This part closes the row of six rectifier bays at each end, inside a flat power shelf. There is a left and a right place, 1,000 a year together.

Datum: the shelf's front, its centre plane and its mid-height. The wall's middle lies 213 from the centre plane, and the bays are inside it. Floor and lid leave 41.1 mm between their ribs. The ribs have slots 1.4 x 36.4 at depths of 45, 200, 355 and 510, and hollows 0.6 deep outside for whatever comes through.

The shelf's front plate is 1.2 mm thick and lies outside the bays. An M3 screw through it, 221 from the centre plane and 7.35 below mid-height, has to find a thread in this part. At depth 555 a 2 mm bulkhead ends in a tab 12 high, at mid-height, that reaches out to 216. The wall must fix it sideways and in height, as it aligns the rectifiers' sockets. Rectifiers latch in an opening 8 x 12, centred at depth 22.

The wall has to hold the shelf's front plate as well as guide a rectifier. So it is punched from 1.2 mm galvanised steel, with one fold: a flange turned outward behind the front plate. A drawn collar in the flange takes the M3 screw.

There are two collars, 7.35 above and below mid-height. Everything else is symmetrical about mid-height too, so the same piece, turned over, serves the other side.

At the rear, a tongue 24 mm high runs on past the bays. Its window, 2.2 x 12.2 mm, takes the bulkhead's tab with 0.2 mm of play, and this sets the sockets' position.

Four tabs above and four below stand in the slots of lid and floor. The end ones are staked, with heads 0.5 mm high that stay within the ribs' hollows. The latch opening is punched near the front.

The part in CadQuery (millimetres):

```python
"""Bay wall, as it stands on the right.

x = 0 is the wall's middle, 213 from the shelf's centre plane, and +x points outward.
The shelf's front is at y = 195, and depth runs along +y; z = 0 is mid-height.
"""

import cadquery as cq

SIDES = (-1, 1)
OU = 48
FRONT = 195  # the shelf's front
COLLAR = 1.1  # height
SHEET = 1.2
GEAR_H = OU - 3.3
BEND = 2 * SHEET
BAY_PITCH, BAYS, BULKHEAD = 71, 6, FRONT + 555
WALL_X = BAYS * BAY_PITCH / 2
TAB_L, TAB_YS = 36, [FRONT + 45 + k * 155 for k in range(4)]
TAB_SLOT, TAB_HEAD = SHEET + 0.2, (2.4, 0.5)
RUNNER = (6, 530, 0.6)  # ribs in floor and lid guide the rectifiers, and sink the tabs' heads
FACE_SCREW = (221, 15)
BULKHEAD_T = 2
BULKHEAD_TAB = 12
BULKHEAD_PLAY = 0.2
WALL_COLLARS = [(FACE_SCREW[0] - WALL_X, s * (GEAR_H / 2 - FACE_SCREW[1])) for s in SIDES]


def block(*spans):
    middle = tuple(sum(span) / 2 for span in spans)
    return cq.Workplane("XY", origin=middle).box(*[abs(b - a) for a, b in spans])


def window(y, w, h, depth=4):
    return cq.Workplane("YZ").center(y, 0).rect(w, h).extrude(depth, both=True)


PARTITION_H = GEAR_H - 2 * (SHEET + RUNNER[2])


def partition(start, staked):
    """A bay's side about its mid-height, with tabs for floor and lid; the end ones, once staked, fill their slots under a head."""
    side = block((-SHEET / 2, SHEET / 2), (start, BULKHEAD), (-PARTITION_H / 2, PARTITION_H / 2))
    swaged = [(TAB_SLOT, SHEET), TAB_HEAD]
    end_tab = swaged if staked else [(SHEET, sum(w * h for w, h in swaged) / SHEET)]
    for y in TAB_YS:
        for k, (w, h) in enumerate([(SHEET, SHEET)] if y in TAB_YS[1:-1] else end_tab):
            for s in SIDES:
                side = side.union(
                    block((-w / 2, w / 2), (y - TAB_L / 2, y + TAB_L / 2), [s * (PARTITION_H / 2 + k * SHEET + v) for v in (0, h)])
                )
    return side.cut(window(FRONT + 22, 8, 12))  # the rectifier's latch seat


staked = True

y = FRONT + 1.5 * SHEET

# the folded front flange, bent at one sheet's thickness inside
wall = (
    cq.Workplane("XY")
    .moveTo(16, y - SHEET / 2)
    .lineTo(BEND - SHEET / 2, y - SHEET / 2)
    .tangentArcPoint((-BEND, BEND))
    .lineTo(-SHEET / 2, y + 6)
    .lineTo(SHEET / 2, y + 6)
    .lineTo(SHEET / 2, y + SHEET / 2 + SHEET)
    .tangentArcPoint((SHEET, -SHEET))
    .lineTo(16, y + SHEET / 2)
    .close()
    .extrude(PARTITION_H / 2, both=True)
)
wall = wall.union(partition(y + 6, staked))
wall = wall.union(
    block((-SHEET / 2, SHEET / 2), (BULKHEAD, BULKHEAD + 8), (-BULKHEAD_TAB, BULKHEAD_TAB))  # takes the bulkhead's end
)
wall = wall.cut(window(BULKHEAD + BULKHEAD_T / 2, BULKHEAD_T + BULKHEAD_PLAY, BULKHEAD_TAB + BULKHEAD_PLAY))

# drawn collars that stand on the flange's inner face
flange = cq.Workplane("XZ", origin=(0, FRONT + BEND, 0)).pushPoints(WALL_COLLARS)
wall = wall.union(flange.circle((3 + SHEET) / 2).extrude(-COLLAR, combine=False))
wall = wall.cut(flange.circle(3 / 2).extrude(4, both=True, combine=False))

result = wall
```
